This hoop is the top edge of a wire basket, one of four in a rolling kitchen rack. The baskets also tie the rack's two end frames together, so the hoop works as a beam as well.

Sizes run from the basket's centre:
- Four threaded inserts, two at each end, 133 mm either side of the middle. Each has an 8 mm shank that crosses the hoop and a shoulder coped to a 13 mm round, which meets the hoop's outer face at 170 mm.
- Sixteen 2.5 mm wires end under the hoop. Eight have their tips at 167.5 mm towards the ends, and eight at 179 mm towards the sides. All must pass under its centre line.
- Load: 50 N of goods, and 2.6 Nm of sway at each insert, which twists the ends and bends the sides.
- Damp produce; no rust and no trapped finishing liquid.
- Yearly need: 200,000.

The inserts are coped for a 13 mm round, so the free choice is what lies inside it. Mild steel tube with a 0.8 mm wall is light and stiff enough: 2.6 Nm bends the sides at 30 MPa and twists the ends at 15 MPa.

The centre line is 327 x 350 mm. That puts the end faces at 170 mm and lets every wire pass 4 mm beyond the middle of the tube.

The corners have a 36 mm radius, nearly three diameters. The straight ends then run to 139 mm, so the 8.1 mm insert holes, whose edges reach 137 mm, stay out of the bends. They are that close, so they are drilled after bending.

The tube is butt welded in the middle of one end, away from holes and corners. Two 3 mm holes underneath, near opposite corners, vent the closed loop during welding and drain it after plating.

The part in CadQuery (millimetres):

```python
"""Rim. One tube, butt welded in the middle of an end."""

import cadquery as cq

FRAME_D = 18
TUBE_WALL = 0.8
LEG_Y = 133
RIM_D, RIM_X, RIM_Y, RIM_BEND_R = 13, 163.5, 175, 36  # half spans and radius of the centre line
VENT_D, VENT_X = 3, 100  # underneath, near two opposite corners: they vent the rim for welding and drain it after plating
SEAM_GAP = 0.1
NUT_SEAT = 1.5
NUT_HOLE_D = 8.1
LEG_X = RIM_X + RIM_D / 2 + NUT_SEAT + FRAME_D / 2

rim_line = (
    cq.Workplane("XY")
    .moveTo(RIM_X, SEAM_GAP / 2)
    .lineTo(RIM_X, RIM_Y - RIM_BEND_R)
    .tangentArcPoint((-RIM_BEND_R, RIM_BEND_R))
    .lineTo(-RIM_X + RIM_BEND_R, RIM_Y)
    .tangentArcPoint((-RIM_BEND_R, -RIM_BEND_R))
    .lineTo(-RIM_X, -RIM_Y + RIM_BEND_R)
    .tangentArcPoint((RIM_BEND_R, -RIM_BEND_R))
    .lineTo(RIM_X - RIM_BEND_R, -RIM_Y)
    .tangentArcPoint((RIM_BEND_R, RIM_BEND_R))
    .lineTo(RIM_X, -SEAM_GAP / 2)
)

nut_holes = (
    cq.Workplane("YZ")
    .pushPoints([(-LEG_Y, 0), (LEG_Y, 0)])
    .circle(NUT_HOLE_D / 2)
    .extrude(LEG_X, both=True)
)

vents = (
    cq.Workplane("XY")
    .pushPoints([(-VENT_X, -RIM_Y), (VENT_X, RIM_Y)])
    .circle(VENT_D / 2)
    .extrude(-RIM_D)
)

rim = (
    cq.Workplane("ZX", origin=(RIM_X, SEAM_GAP / 2, 0))
    .circle(RIM_D / 2)
    .circle(RIM_D / 2 - TUBE_WALL)
    .sweep(rim_line)
    .cut(nut_holes)
    .cut(vents)
)

result = rim
```
